A robot's camera looks out through a glass window 20 mm across and 1 mm thick, in the middle of a glowing plastic plate 2 mm thick. This part holds the window in the plate's 24.1 mm hole and keeps the plate's light out of the glass edge. Measured back from the plate's front, the lens begins at 3 mm and is 16 mm across; the lamps' board begins at 5.4 mm. Wiping cloths and the odd knock reach the front, and nothing may stand out from it. 600 cameras are built each year.

Light travels sideways inside the glowing plate, so the glass needs an opaque wall round it. A small metal ring does that and protects the glass edge. It is turned from 6061 tube in one chucking and parted off.

The outside is 24 mm, a glue gap in the plate's hole. At the front a lip 1 mm thick leaves an 18 mm opening. The window drops in from behind, into a 20.1 mm seat, and rests on the lip. It therefore lies 1 mm below the front, clear of knocks from anything flat or wide, and can't be pushed out forward. A fingertip in a cloth still reaches it through the opening and pushes it back, toward the lens 1 mm behind. The lip doesn't hold it that way, so the window is glued to lip and seat all round.

The ring is 3 mm long. It covers the plate's full thickness and ends level with the lens front, 2.4 mm clear of the lamps' board. A small chamfer inside the rear end eases the window into its seat. The one outside only breaks the edge, as the ring too goes into the plate from behind, front end first.

The model, in build123d:

```python
"""Lens hood. A plain piece of revolution."""

import math
from build123d import *

HOOD = 12
WINDOW = 9


def bevelled(points):
    """An outline of (r, z) corners; a third number chamfers that corner."""
    out = []
    for before, p, after in zip(points[-1:] + points[:-1], points, points[1:] + points[:1]):
        if len(p) == 2:
            out.append(p)
            continue
        for q in (before, after):
            t = p[2] / math.dist(p[:2], q[:2])
            out.append((p[0] + (q[0] - p[0]) * t, p[1] + (q[1] - p[1]) * t))
    return out


def half_section(points):
    with BuildSketch(Plane.XZ) as outline:
        Polygon(*bevelled(points), align=None)
    return outline.sketch


HOOD_OUTLINE = [(WINDOW, 0), (HOOD, 0), (HOOD, 3, 0.3), (WINDOW + 1.05, 3, 0.3), (WINDOW + 1.05, 1), (WINDOW, 1)]
outline = HOOD_OUTLINE

with BuildPart() as piece:
    revolve(half_section(outline), axis=Axis.Z)

result = piece.part
```
